Small plugs lie in a groove in the side of a robot's wrist, and they need a cover against spatter. Coordinates are in the plate's face, from the wrist's bend axis: u outward, v up.

The groove runs from (72, 0) to (153, 30), 17 mm wide at the first end and 14 at the other. A recess 2 mm deep surrounds it, bounded by a 39 mm circle at (76, 1), a 27 mm circle at (152, 29) and their outer tangents. M3 threads, 6 mm deep, are at (82, −10.5), (73, 14) and (130, 9.5). With the wrist fully bent, the forearm passes 3 mm outside the plate's face over the inner end, so cover and screw heads may stand at most 1.5 mm proud. It carries no load. The wrist should stay light. 300 a year, one per robot.

With a 2 mm recess and the forearm passing close by, the cover has to be thin and flat. A 1.5 mm sheet lies 0.5 mm below the plate's face, and button heads 1.65 mm high then stand 1.15 mm proud.

The outline follows the recess with 0.5 mm of gap all round: a 38 mm circle and a 26 mm circle joined by their tangents. It overlaps the groove along its whole length. Three 3.4 mm holes match the M3 threads, two below the groove and one above its inner end.

Aluminium 5052 keeps the wrist light and doesn't rust in its seat. There is nothing to bend or mill, so laser cutting makes the whole piece. Tumbling breaks its edges, and a powder coat protects the surface from scratches and damp. Spatter can burn spots into the coat; it is the sheet that keeps it off the plugs.

CAD program (build123d, mm):

```python
"""Wrist outer lid."""

import math
from collections import namedtuple
from build123d import *

STOCK = 3  # on cast faces that are machined
LEAD = 0.5  # lead-in chamfer
DRILL_POINT = 140
PITCH = {3: 0.5, 4: 0.7, 5: 0.8, 6: 1, 8: 1.25, 10: 1.5, 12: 1.75, 16: 2}
CLEAR = {3: 3.4, 4: 4.5, 5: 5.5, 6: 6.6, 8: 9, 10: 11, 16: 18}
WAYS = {"+X": (1, 0, 0), "-X": (-1, 0, 0), "+Y": (0, 1, 0), "-Y": (0, -1, 0), "+Z": (0, 0, 1), "-Z": (0, 0, -1)}


def facing(way, x=0, y=0, z=0):
    """The plane through a point that looks that way."""
    return Plane((x, y, z), (0, 1, 0) if "X" in way else (1, 0, 0), WAYS[way])


def spots(way, level, points):
    """Planes at a level along an axis; points are (y, z) on an X face, (x, z) on a Y face and (x, y) on a Z face."""
    k = "XYZ".index(way[1])
    return [facing(way, *p[:k], level, *p[k:]) for p in points]


def outline(corners, inset=0):
    """The face inside lines and arcs that run round the circles."""
    circles = [(Vector(u, v), r - inset) for u, v, r in corners]
    if len(circles) == 1:
        return Face(Wire.make_circle(circles[0][1], Plane(circles[0][0])))
    normals = []
    for (a, ra), (b, rb) in zip(circles, circles[1:] + circles[:1]):
        along, lean = (b - a).normalized(), (ra - rb) / (b - a).length
        normals.append(along * lean + Vector(along.Y, -along.X) * math.sqrt(1 - lean * lean))
    edges = []
    for k, (centre, r) in enumerate(circles):
        before, after, (following, rf) = normals[k - 1], normals[k], circles[(k + 1) % len(circles)]
        turn = math.degrees(math.atan2(before.cross(after).Z, before.dot(after))) % math.copysign(360, r)
        edges.append(Edge.make_three_point_arc(centre + before * r, centre + before.rotate(Axis.Z, turn / 2) * r, centre + after * r))
        edges.append(Edge.make_line(centre + after * r, following + after * rf))
    return Face(Wire(edges))


def layer(axis, level, corners, inset=0):
    """An outline laid across an axis at that level."""
    return {"X": Plane.YZ.offset(level), "Y": Plane.XZ.offset(-level), "Z": Plane.XY.offset(level)}[axis] * outline(corners, inset)


def prism(axis, start, end, corners, inset=0):
    return Solid.extrude(layer(axis, start, corners, inset), Vector(WAYS["+" + axis]) * (end - start))


def block(x0, x1, y0, y1, z0, z1, edge=0):
    box = Solid.make_box(x1 - x0, y1 - y0, z1 - z0, Plane((x0, y0, z0)))
    return box.fillet(edge, box.edges()) if edge else box


Facing = namedtuple("Facing", "name way level corners hole stock", defaults=(0, STOCK + 1))
Pocket = namedtuple("Pocket", "name way level corners depth stock", defaults=(0,))
Seat = namedtuple("Seat", "name way level points d depth cored fit stock", defaults=(0, False, 0))
Drilled = namedtuple("Drilled", "name way level points d depth")
Reamed = namedtuple("Reamed", "name way level points d depth")
Tapped = namedtuple("Tapped", "name way level points d depth pitch", defaults=(None,))


def pilot(hole):
    """Diameter and full depth of the drill for a hole."""
    if isinstance(hole, Tapped):
        pitch = hole.pitch or PITCH[hole.d]
        return round(hole.d - pitch + 0.001, 1), hole.depth + 2 * pitch
    return (hole.d - 0.2, hole.depth + 1) if isinstance(hole, Reamed) else (hole.d, hole.depth)


def hollows(feature):
    """The solids that a feature takes away."""
    sign = 1 if "+" in feature.way else -1
    if isinstance(feature, (Facing, Pocket)):
        floor = feature.level - sign * getattr(feature, "depth", 0)
        return [prism(feature.way[1], floor, feature.level + sign * feature.stock, feature.corners)]
    r = feature.d / 2
    if isinstance(feature, Seat):
        mouth = [(r + LEAD, 0), (r, -LEAD)] if feature.fit else [(r, feature.stock)]
        points = [(0, mouth[0][1]), *mouth, (r, -feature.depth), (0, -feature.depth)]
    else:
        drill, depth = pilot(feature)
        beyond = [] if isinstance(feature, Drilled) else [(drill / 2, -feature.depth), (drill / 2, -depth)]
        points = [(0, 0), (r, 0), (r, -feature.depth), *beyond, (0, -depth - drill / 2 / math.tan(math.radians(DRILL_POINT / 2)))]
    tool = Solid.revolve(Face(Wire.make_polygon([(u, 0, z) for u, z in points])), 360, Axis.Z)
    return [tool.moved(plane.location) for plane in spots(feature.way, feature.level, feature.points)]


def machine(*features):
    """Cuts the features, one after the other, from the part that is being built."""
    for feature in features:
        add(hollows(feature), mode=Mode.SUBTRACT, clean=False)


Sheet = namedtuple("Sheet", "thickness corners openings bends", defaults=((), ()))
BEND_K = 0.38


def round_holes(d, points):
    return [[(*p, d / 2)] for p in points]


def bend_allowance(thickness, angle=90):
    return math.radians(abs(angle)) * thickness * (1 + BEND_K)


def blank(sheet):
    """The piece in the flat."""
    with BuildSketch() as flat:
        add(outline(sheet.corners))
        for opening in sheet.openings:
            add(outline(opening), mode=Mode.SUBTRACT)
    return flat.sketch.face()


def fold(sheet):
    """Adds the flats and the bends of a sheet, from -x onward, to the part that is being built."""
    flat, t, place, start, far = blank(sheet), sheet.thickness, Location(), -1000, 1000
    for line, angle in (*sheet.bends, (far, 0)):
        zone = bend_allowance(t, angle)
        end = line - zone / 2
        leg = Solid.extrude(flat, (0, 0, t)) & block(start, end, -far, far, -1, t + 1)
        add(leg.moved(place))
        if angle:
            hinge = Vector(end, 0, 2 * t if angle > 0 else -t)
            add(Solid.revolve(leg.faces().sort_by(Axis.X)[-1], abs(angle), Axis(hinge, (0, -angle, 0))).moved(place))
            place = place * Pos(hinge) * Rot(0, -angle, 0) * Pos(-hinge) * Pos(-zone, 0, 0)
        start = end + zone


def sheet_piece(sheet, *features):
    with BuildPart() as piece:
        if sheet.bends:
            fold(sheet)
        else:
            extrude(blank(sheet), sheet.thickness, dir=(0, 0, 1))
        machine(*features)
    return piece.part


OUTER_LID, OUTER_LID_SCREWS = [(76, 1, 19), (152, 29, 13)], [(82, -10.5), (73, 14), (130, 9.5)]
WRIST_OUTER_LID = Sheet(1.5, OUTER_LID, round_holes(CLEAR[3], OUTER_LID_SCREWS))

result = sheet_piece(WRIST_OUTER_LID)
```
